Needed: 200 a year of a plate that carries four push buttons on a glue machine's console, where gloves leave glue on it and solvent takes it off again.

- It covers a console opening of 56 x 250 mm. The opening's centre is the datum.
- M3 nuts sit in the console at 33 mm to each side and 135 mm to front and rear.
- The buttons are standard 22 mm types for a 22.3 mm hole. Their heads are 29.5 mm across.
- Behind each hangs a contact block, 30 mm wide and 40 mm long in the direction of the row, which must pass through the opening.
- The plate, with its buttons wired, is lifted out from above for service.
- A gloved finger should press one button only.

Solvent would soon spoil paint here, so the plate is bare 304 stainless. At 1.5 mm it is stiff enough across a 56 mm opening, and laser cutting finishes it without a bend.

It measures 80 x 285 mm, which gives a rim of 12 mm at the sides and 17.5 mm at the ends to rest on the console. The four screw holes are 3.8 mm, loose for M3, because the nuts sit in a welded top.

The buttons stand in one row at 65 mm pitch. That leaves 35.5 mm between heads, enough for a gloved finger. The outermost contact block ends 118 mm from the middle, and the opening ends at 125, so the whole row drops in or lifts out with its blocks attached.

The model, in build123d:

```python
"""Button plate."""

import itertools
from types import SimpleNamespace as Sizes
from build123d import *

UP = (0, 0, 1)
RIGHT = (1, 0, 0)
BACK = (0, 1, 0)
CUT = Mode.SUBTRACT


def both(half, middle=0):
    return (middle - half, middle + half)


LOOSE = {3: 3.8, 4: 5.5, 5: 7, 8: 15}  # clearance holes in panels that meet a weldment
SHEET = 1.5
CONSOLE = Sizes(x=595, y=210, width=80, length=285, window=(56, 250), screws=(both(33), both(135)), lip=26)
BUTTON = Sizes(ys=(112, 177, 242, 307), hole=22.3, stop_y=405)


def grid(*axes):
    """Every point that the given x, y and z values make."""
    return list(itertools.product(*(a if isinstance(a, (tuple, list)) else (a,) for a in axes)))


def at(point, way=UP, across=None):
    """A place whose z points along way."""
    return Location(Plane(origin=point, x_dir=across or (BACK if way[0] else RIGHT), z_dir=way))


def prism(sketch, span, plane=Plane.XY, mode=Mode.ADD):
    """A sketch drawn out between two levels of the plane's axis."""
    axis = Vector(*(abs(v) for v in plane.z_dir))
    extrude(Pos(axis * min(span)) * (plane * sketch), amount=max(span) - min(span), dir=axis, mode=mode)


def block(xs, ys, zs, mode=Mode.ADD, radius=0):
    with BuildSketch() as plan:
        patch(xs, ys, radius=radius)
    prism(plan.sketch, zs, mode=mode)


def patch(xs, ys, mode=Mode.ADD, radius=0):
    with Locations((sum(xs) / 2, sum(ys) / 2)):
        if radius:
            RectangleRounded(abs(xs[1] - xs[0]), abs(ys[1] - ys[0]), radius, mode=mode)
        else:
            Rectangle(abs(xs[1] - xs[0]), abs(ys[1] - ys[0]), mode=mode)


def pegs(points, way, d, length, mode=Mode.ADD):
    with Locations(*(at(p, way) for p in points)):
        Cylinder(d / 2, length, align=(Align.CENTER, Align.CENTER, Align.MIN), mode=mode)


def holes(points, way, d, depth):
    """Holes into a face that looks along way."""
    pegs(points, tuple(-v for v in way), d, depth, CUT)


def console_plate(*kinds):
    with BuildPart() as plate:
        block(both(CONSOLE.width / 2), both(CONSOLE.length / 2), (0, SHEET), radius=3)
        holes(grid(*CONSOLE.screws, SHEET), UP, LOOSE[3], SHEET)
        for fittings in kinds:
            holes(grid(0, [y - CONSOLE.y for y in fittings.ys], SHEET), UP, fittings.hole, SHEET)
    return plate.part


result = console_plate(BUTTON)
```
